Small wheels carry a tracked robot on its own track and hold up the track's return run; 7,200 are used a year, all alike. Each turns on two flanged ball bearings, 6 × 13 × 5 mm with a flange of 15 × 1.1 mm, which measure 18 mm over their outer faces. A spacer of 9 mm diameter and 8 mm length lies between their inner rings.

The track's guide horns, 5 mm high and 3 mm wide, pass round the middle of the wheel and must keep it in line. Neighbouring axles can come as close as 26.4 mm. The worst load is 97 N on one wheel, in dust and gravel.

With axles 26.4 mm apart at the closest, a 24 mm wheel leaves 2.4 mm to its neighbour. It is turned from 6061 aluminium bar, since every surface is round.

A central groove, 4 mm wide and 5.3 mm deep, lets the horns through with 0.5 mm a side and 0.3 mm below. Two rims remain to roll on the track.

The groove's floor is 13.4 mm across, so a 13 mm bearing bore right through would leave only 0.2 mm of metal under it. The seats therefore stop 4.2 mm deep, and the bore between them is 9.5 mm, which leaves 1.95 mm. That bore also keeps the spacer central while the axle is pushed in.

The seats are 12.99 mm for a press fit. The body is 15.7 mm wide, 0.1 mm less than the bearings' flanges would allow, so that the spacer and not the balls carries the axle's clamp.

The model, in CadQuery:

```python
"""Wheel."""

import cadquery as cq

HORN_H = 5
BEARINGS = {"Bearing": (6, 8.2, 13, 15), "Drive bearing": (8, 10.4, 16, 18)}  # bore, inner ring, outer ring, flange
RIB_W = 1.1
SEAT = BEARINGS["Bearing"][2] - 0.01
SEAT_DEPTH = 4.2
SPACER_PILOT = 9.5
END_FLOAT = 0.1  # a wheel's spacer is this much longer than its flanges ask, so that the axle's clamp never passes through the balls
WHEEL_D, WHEEL_SPAN, WHEEL_EDGE, GROOVE_W, GROOVE_DEPTH = 24, 18, 0.4, 4, HORN_H + 0.3  # a span is taken over both bearings
WHEEL_W = WHEEL_SPAN - 2 * RIB_W - END_FLOAT

d = WHEEL_D
width = WHEEL_W

ends = cq.selectors.StringSyntaxSelector("<Z or >Z")
pilot_mouths = cq.selectors.RadiusNthSelector(0)

groove = (
    cq.Workplane("XY", origin=(0, 0, (width - GROOVE_W) / 2))
    .circle(d / 2 + GROOVE_DEPTH)
    .circle(d / 2 - GROOVE_DEPTH)
    .extrude(GROOVE_W)
)

wheel = (
    cq.Workplane("XY")
    .circle(d / 2)
    .extrude(width)
    .faces(">Z")
    .workplane()
    .cboreHole(SPACER_PILOT, SEAT, SEAT_DEPTH)
    .faces("<Z")
    .workplane()
    .hole(SEAT, SEAT_DEPTH)
    .edges(ends + pilot_mouths)
    .chamfer(WHEEL_EDGE)
    .cut(groove)
)

result = wheel
```
